- Hood over the carriage of a dust-protected linear axis (IP40). It also presses the axis's steel cover strip back into its seat.
- Datum: carriage middle, z from the axis's underside. The profile's top is at z 60.
- Two carriage lands, 74 × 7 at y ±24, carry the customer's fixture at z 72 and must stay bare.
- M3 threads at (9, −24) and (−9, 24), in 10 mm gaps in the lands with their floor at z 69.2.
- Side pads for switch brackets, 36 long, up to z 67.5, must be reachable.
- The strip, 37.5 wide, is 8 mm up at the middle. It slopes down at 25° and must lie flat at z 59.5, in a seat 38 wide, by x ±43, bent no tighter than 40 mm.
- Room: 55 mm either way from the middle, 60 wide.
- 4,000 a year.

The strip rubs on this piece for life, so it is moulded in acetal, which slides on steel without grease. Walls are 1.5 mm and the top 2.1 mm, but across the middle of each end the wall is 2.3 mm, and the top thins to 1.1 mm where it rounds down to it.

The top lies at z 71.3, 0.7 below the lands, so a flat fixture never touches it. The lands come up through windows with 0.3 mm of play, and two countersunk M3 screws hold the cover in the gaps. Side windows leave the bracket pads open, and the mould's core forms them without slides.

Two cross ribs near each end, at x 33 and 39, have undersides cut to a 40 mm radius and bend the strip back down. The lower edge is at z 60.8. That leaves 0.8 mm over the profile, less than the 1 mm test wire, but 1.2 mm over the strip, where the ribs have to stop it. So they are 37 mm wide, which leaves 0.7 mm to each side of the strip's seat, less than the wire. At 33.5 mm they would leave about 2 mm open at each edge of the strip, where the wire gets past. Even so, at the seat's upper corner the wire lacks only about 0.2 mm of room, and this needs a test.

CAD program (build123d, mm):

```python
"""Carriage cover."""

import math
from build123d import *

DRAFT = 1  # on outer faces too
SLOPE = math.tan(math.radians(DRAFT))
CLEAR = {2.2: 2.4, 3: 3.4, 4: 4.5, 5: 5.5}
SIZE = 60
STRIP_Z = 59.5
STRIP_W, STRIP_T = 37.5, 0.1
STRIP_LIFT, STRIP_R, STRIP_ANGLE, STRIP_CREST = 8, 40, 25, 17  # its way through the carriage, bent to 240 MPa
STRIP_FOOT = STRIP_CREST + STRIP_LIFT / math.tan(math.radians(STRIP_ANGLE))
STRIP_TANGENT = (STRIP_R + STRIP_T / 2) * math.tan(math.radians(STRIP_ANGLE / 2))
TABLE_Z = 72
LAND_L, LAND_W, LAND_Y = 74, 7, 24
COVER_SCREWS, LAND_GAP = [(9, -LAND_Y), (-9, LAND_Y)], 10
COVER_L, COVER_W, COVER_SIDE_L, COVER_NOSE_W, COVER_NOSE_STEP = 88.5, 59, 82, 41, 0.8
COVER_Z, COVER_SEAT, COVER_TOP = 60.8, 69.2, 71.3
COVER_WALL, COVER_PLAY = 1.5, 0.3
PAD_L = 36
PAD_Z = 67.5
COVER_RIBS_X = (33, 39)
COUNTERSINK_D = 6.1
FROM_BASE = (Align.CENTER, Align.CENTER, Align.MIN)


def level(z):
    return Plane.XY.offset(z)


def drafted(sketch, z0, z1, angle, radius=0):
    """The sketch at z0, drawn to z1 with its sides leaning in, and rounded there by radius."""
    with BuildPart() as body:
        way = Vector(0, 0, z1 - z0).normalized()
        extrude(level(z0) * sketch, abs(z1 - z0), dir=way)
        draft(body.faces().filter_by(Plane.XY, reverse=True), Plane((0, 0, z0), z_dir=way), angle)
        if radius:
            fillet(body.faces().filter_by(Plane.XY).sort_by(Axis((0, 0, 0), way))[-1].edges(), radius)
    return body.part


def rounded(length, width, radius, at=(0, 0)):
    with BuildSketch() as outline:
        with Locations(at):
            RectangleRounded(length, width, radius)
    return outline.sketch


def both_sides(half):
    return half + [(-a, b) for a, b in reversed(half)]


def cover_plan(wall=0):
    with BuildSketch() as plan:
        end = [(COVER_SIDE_L / 2, -COVER_W / 2), (COVER_L / 2 - COVER_NOSE_STEP, -COVER_NOSE_W / 2), (COVER_L / 2 - COVER_NOSE_STEP, COVER_NOSE_W / 2), (COVER_SIDE_L / 2, COVER_W / 2)]
        Polygon(*both_sides(end), align=None)
        if wall:
            offset(amount=-wall, kind=Kind.INTERSECTION)
        fillet(plan.vertices(), 1.2)
    return plan.sketch


def pad_window():
    with BuildPart() as window:
        with BuildSketch(Plane.XZ) as side:
            Polygon(*both_sides([(PAD_L / 2 + 0.6, COVER_Z - 1), (PAD_L / 2 + 0.4, PAD_Z + 0.4)]), align=None)
            fillet(side.vertices().group_by(Axis.Y)[-1], 1)
        extrude(amount=SIZE, both=True)
    return window.part


crown_r, crown_x = 60, 31
with BuildPart() as cover:
    add(drafted(cover_plan(), COVER_Z, COVER_TOP, DRAFT))
    fillet(cover.edges().group_by(Axis.Z)[-1], 0.5)
    Box(2 * COVER_L, COVER_NOSE_W, TABLE_Z, align=FROM_BASE, mode=Mode.SUBTRACT)
    with BuildSketch(Plane.XZ) as crown:  # the middle band rounds down toward both ends
        with BuildLine():
            nose = COVER_L / 2 - (COVER_TOP - COVER_Z) * SLOPE
            brow = (nose, COVER_TOP - crown_r + math.sqrt(crown_r ** 2 - (nose - crown_x) ** 2))
            Polyline((0, COVER_Z), (COVER_L / 2, COVER_Z), brow)
            RadiusArc((crown_x, COVER_TOP), brow, crown_r)
            Line((crown_x, COVER_TOP), (0, COVER_TOP))
            mirror(about=Plane.YZ)
        make_face()
        fillet(crown.vertices().group_by(Axis.Y)[1], 0.8)
    extrude(amount=COVER_NOSE_W / 2, both=True)
    add(drafted(cover_plan(COVER_WALL), COVER_Z, COVER_SEAT, DRAFT), mode=Mode.SUBTRACT)
    add(pad_window(), mode=Mode.SUBTRACT)
    for x, y in COVER_SCREWS:  # windows for the lands
        for x0, x1 in ((-LAND_L / 2, x - LAND_GAP / 2), (x + LAND_GAP / 2, LAND_L / 2)):
            window = rounded(x1 - x0 + 2 * COVER_PLAY, LAND_W + 2 * COVER_PLAY, 0.4, ((x0 + x1) / 2, y))
            add(drafted(window, COVER_TOP + 0.1, COVER_SEAT, DRAFT), mode=Mode.SUBTRACT)
    with Locations([(x, y, COVER_TOP) for x, y in COVER_SCREWS]):
        CounterSinkHole(CLEAR[3] / 2, COUNTERSINK_D / 2, COVER_TOP - COVER_SEAT, 90)
    for side in (-1, 1):  # ribs that lay the strip down again, and stop the test wire over it
        bend = Pos(side * (STRIP_FOOT + STRIP_TANGENT), 0, STRIP_Z + STRIP_T + STRIP_R + 0.05) * Rot(90, 0, 0)
        for x in COVER_RIBS_X:
            rib = drafted(rounded(1.5, STRIP_W - 0.5, 0.5, (side * x, 0)), COVER_SEAT, STRIP_Z, DRAFT)
            add(rib & (bend * Cylinder(STRIP_R, SIZE, mode=Mode.PRIVATE)))

result = cover.part
```
